A removable panel closes the left flank of a warehouse robot over its drive wheel. Fitters take it off to change the wheel, and racking scrapes it. Measure y forward from the axle and z from the floor; the panel's inner face lies on the frame.

- Frame threads, M4: (−181, 85), (−181, 150), (±110, 56), (181, 56), (75, 141), (181, 141). Their places vary by about half a millimetre from welding.
- End covers start at y = ±192.5; the cover above starts at z = 182.
- A scanner looks out between z = 158 and 182 wherever y exceeds 46.
- The frame has no sill between y = −86 and 86. Its rear wing starts at y = −172 and lies against the panel.
- The wheel's face is 18.8 mm inboard of the panel; its end screw, at z = 80, comes within 2.4 mm.
- The lower edge is at z = 35.
- Wet cleaning; bare hands. 200 a year.

This panel will be scraped and washed, so it is 1.2 mm 304 stainless under powder coat: a scratch shows but does not rust. Laser and press brake need no special dies.

The outline steps. Ahead of y = 46 it ends at z = 158, below the scanner's view; behind that it rises to 181, 1 mm under the next cover. The last 21.5 mm, behind y = −170, end at 177.4; the frame's wing backs all but 2 mm of the length of the wider gap there.

A sheet this thin is limp where nothing backs it. I fold a lip inward along the high part of the top edge, and another along the bottom where the sill is missing. Each reaches 14.8 mm in from the inner face, which leaves 4 mm to the wheel. The top lip stops at y = −170, 2 mm short of the frame's wing, and the bottom one has a relief slot at each end.

The face stays flat over the end screw, which has only 2.4 mm. Seven 5.5 mm holes for M4 take up the welded frame's errors. Cut edges are broken 0.3 mm.

The model, in CadQuery:

```python
"""Wheel cover left."""

import cadquery as cq

COVER_T = 1.2
COVER_LOW = 35
SEAM_Y, SEAM_GAP, COVER_LIP = 192, 1, 16
EDGE_BREAK = 0.3  # on the cut edges that a hand meets
SCAN_Z, SCAN_SLOT_H, SCAN_SLOT_Y = 170, 24, 46  # the scanner's slot runs round the nose and back along both flanks
SLOT_LOW, SLOT_TOP = SCAN_Z - SCAN_SLOT_H / 2, SCAN_Z + SCAN_SLOT_H / 2
BULKHEAD_Y = 216
BULKHEAD_WING = 44
WELL_Y = 86
COVER_BOLT_EDGE = 11
LOWER_BOLT_ZS = (85, 150)
SILL_BOLT_Y, SILL_BOLT_Z, SHELF_BOLT_Y, SHELF_BOLT_Z = 110, 56, 75, SLOT_LOW - 17
WIDE = {4: 5.5, 5: 6.5}  # holes that meet the welded frame

SEAM_IN = SEAM_Y - COVER_BOLT_EDGE
WHEEL_COVER_BOLTS = ([(-SEAM_IN, z) for z in LOWER_BOLT_ZS] + [(y, SILL_BOLT_Z) for y in (-SILL_BOLT_Y, SILL_BOLT_Y, SEAM_IN)]
                     + [(y, SHELF_BOLT_Z) for y in (SHELF_BOLT_Y, SEAM_IN)])
FLANK_Y, FLANK_LIP_Y = SEAM_Y - SEAM_GAP / 2, BULKHEAD_Y - BULKHEAD_WING - 2  # the lips stop short of the bulkheads' wings

t, top, sill = COVER_T, SLOT_TOP - SEAM_GAP, WELL_Y - 2


def lip(plane):
    """Section of a lip, bent square with an inner radius of one thickness."""
    return (
        cq.Workplane(plane)
        .moveTo(-t, -4 * t)
        .lineTo(-t, -2 * t)
        .tangentArcPoint((t, 0), relative=False)
        .lineTo(COVER_LIP - t, 0)
        .lineTo(COVER_LIP - t, -t)
        .lineTo(t, -t)
        .tangentArcPoint((0, -2 * t), relative=False)
        .lineTo(0, -4 * t)
        .close()
    )


def is_cut_edge(edge):
    """The edges of the sheet's outline, on both its faces. Holes for screws stay square."""
    if edge.IsClosed() or edge.Length() < 1.05 * t:
        return False
    if edge.geomType() != "LINE" or edge.BoundingBox().ylen < 1.05 * t:
        return True
    # lines along y where a bend runs out into the flat are not cut edges
    center = edge.Center()
    return all(abs(d) > 0.01 for d in (center.x - t, center.z - (COVER_LOW + 2 * t), center.z - (top - 2 * t)))


cover = (
    cq.Workplane("YZ")
    .polyline([(-FLANK_Y, COVER_LOW), (FLANK_Y, COVER_LOW), (FLANK_Y, SLOT_LOW), (SCAN_SLOT_Y, SLOT_LOW),
               (SCAN_SLOT_Y, top - 3 * t), (-FLANK_Y, top - 3 * t)])
    .close()
    .extrude(-t)
    # the lower lip's place, with a relief at each end
    .pushPoints([(0, COVER_LOW)])
    .rect(2 * sill, 6 * t)
    .cutBlind(-t)
    .pushPoints([(-sill, COVER_LOW), (sill, COVER_LOW)])
    .slot2D(8 * t, 2 * t, 90)
    .cutBlind(-t)
    .pushPoints(WHEEL_COVER_BOLTS)
    .circle(WIDE[4] / 2)
    .cutBlind(-t)
)

top_lip = lip(cq.Plane((0, SCAN_SLOT_Y, top), (1, 0, 0), (0, -1, 0))).extrude(SCAN_SLOT_Y + FLANK_LIP_Y)
lower_lip = lip(cq.Plane((0, 0, COVER_LOW), (1, 0, 0), (0, 1, 0))).extrude(sill - t, both=True)
cover = cover.union(top_lip).union(lower_lip)

result = cover.edges().filter(is_cut_edge).chamfer(EDGE_BREAK)
```
